Four hydraulic valves on a forestry head need a common block under a hood. Each valve has an ISO 4401-03 face and is 46 mm wide; their spools lie level, one above the other. The supply is 40 l/min at up to 20 MPa.

Datum: the block's centre, seen from the front. It is carried at the back by four studs tapped M8, at 45 mm to each side and 48 mm up and down, with 12 mm of thread.

Pressure and return hoses arrive from above on G1/2 fittings. Each valve has two service ports for G3/8 fittings, one on each side. A relief cartridge, M20 x 1.5 with a 12 mm nose, must join pressure to return.

Room: 62 mm deep, 105 mm below the centre and 120 mm above. Mass counts, since the crane carries it. 60 a year.

Sixty blocks a year suit milling and drilling from bar. I choose 6061-T6 aluminium, at about a third of steel's weight. The block is 132 x 208 x 58 mm.

Valves sit at 48 mm pitch, 2 mm apart. Two 17 mm galleries drop from the top, 21 mm either side of the centre and 31 mm deep. At 40 l/min the oil moves there at 2.9 m/s. Slanted 7 mm ways lead from each valve's pressure and return ports to them.

Service ways run straight out to the sides, 13 mm deep, so they cross in front of the galleries with 6 mm of metal between. The web is thick for its bore, so at 20 MPa it sees about 20 x (14.5² + 8.5²) / (14.5² - 8.5²) = 41 MPa at the gallery's wall. 6061-T6 yields at about 240 MPa.

The relief cartridge enters from the left at mid-height, between the service ports. Its bore crosses the pressure gallery and ends in the return gallery. The 12 mm nose leaves 41.5 mm² of the pressure gallery open, so oil for the two lower valves passes it at 16 m/s. That is no tighter than the 7 mm ways, with 38.5 mm². The M8 screws are sunk 18 mm, between the service ports, so the valves cover nothing that stands proud.

The model, in CadQuery:

```python
"""Manifold. The origin is the centre of the valves' face; y is up, and the block lies behind the face, toward -z."""

import cadquery as cq

M8_CLEAR = 9
G38 = 16.66
G12 = 20.96
PORT_DEPTH = 14
BLOCK_W = 132
BLOCK_D = 58
BLOCK_H = 208
STATION_PITCH, BLOCK_BOLT_X, BLOCK_BOLT_BORE, BLOCK_BOLT_SINK = 48, 45, 15, 18
STATIONS = [STATION_PITCH * k for k in (1.5, 0.5, -0.5, -1.5)]  # stroke, tilt, jaws, blade
VALVE_BOLTS = [(-21.5, -15.5), (19, -16.25), (19, 16.25), (-21.5, 15.5)]  # ISO 4401-03
VALVE_AB, VALVE_PT, OIL_WAY = 8.75, 10.4, 7  # ISO 4401-03
VALVE_BOLT = 5
VALVE_THREAD = 11
GALLERY_X, GALLERY_DEPTH, GALLERY_D, GALLERY_L, SERVICE_DEPTH = 21, 31, 17, 196, 13
RELIEF_THREAD, RELIEF_NOSE, RELIEF_DEPTH, WAY_SLANT = 20, 12, 20, 13


def drill(d, depth, plane):
    """A drilled hole with its point, down from the plane's origin."""
    tool = (
        cq.Workplane("XZ")
        .polyline([(0, d), (d / 2, d), (d / 2, -depth), (0, -depth - 0.3 * d)])
        .close()
        .revolve(360, (0, 0, 0), (0, 1, 0))
    )
    return cq.Workplane(obj=tool.val().moved(cq.Location(plane)))


BLOCK_BOLTS = [(x, z) for x in (-BLOCK_BOLT_X, BLOCK_BOLT_X) for z in (-STATION_PITCH, STATION_PITCH)]

up = cq.Plane(origin=(0, BLOCK_H / 2, -GALLERY_DEPTH), xDir=(1, 0, 0), normal=(0, 1, 0))
block = (
    cq.Workplane("XY")
    .rect(BLOCK_W, BLOCK_H)
    .extrude(-BLOCK_D)
    .pushPoints(BLOCK_BOLTS)
    .cboreHole(M8_CLEAR, BLOCK_BOLT_BORE, BLOCK_BOLT_SINK)
    .pushPoints([(x, y + v) for y in STATIONS for x, v in VALVE_BOLTS])
    .hole(VALVE_BOLT, VALVE_THREAD + 3)
)
for s in (-1, 1):  # pressure and the A ports on the left, return and the B ports on the right
    block = (
        block.copyWorkplane(cq.Workplane(up))
        .pushPoints([(s * GALLERY_X, 0)])
        .cboreHole(GALLERY_D, G12, PORT_DEPTH + 5, GALLERY_L)
    )
    for y in STATIONS:
        service = cq.Plane(origin=(s * VALVE_AB, y, 0))
        port = cq.Plane(origin=(s * BLOCK_W / 2, y, -SERVICE_DEPTH), normal=(s, 0, 0))
        way = cq.Plane(origin=(0, y + s * VALVE_PT, 0), normal=(-s * WAY_SLANT, 0, GALLERY_DEPTH))
        block = (
            block.cut(drill(OIL_WAY, SERVICE_DEPTH + OIL_WAY / 2, service))
            .copyWorkplane(cq.Workplane(port))
            .pushPoints([(0, 0)])
            .cboreHole(OIL_WAY, G38, PORT_DEPTH + 4, BLOCK_W / 2 - VALVE_AB)
            .cut(drill(OIL_WAY, GALLERY_DEPTH + 2, way))
        )

# the relief cartridge bridges the galleries
relief = cq.Plane(origin=(-BLOCK_W / 2, 0, -GALLERY_DEPTH), normal=(-1, 0, 0))
block = (
    block.copyWorkplane(cq.Workplane(relief))
    .pushPoints([(0, 0)])
    .cboreHole(RELIEF_NOSE, RELIEF_THREAD, RELIEF_DEPTH, BLOCK_W / 2 + GALLERY_X)
)

result = block
```
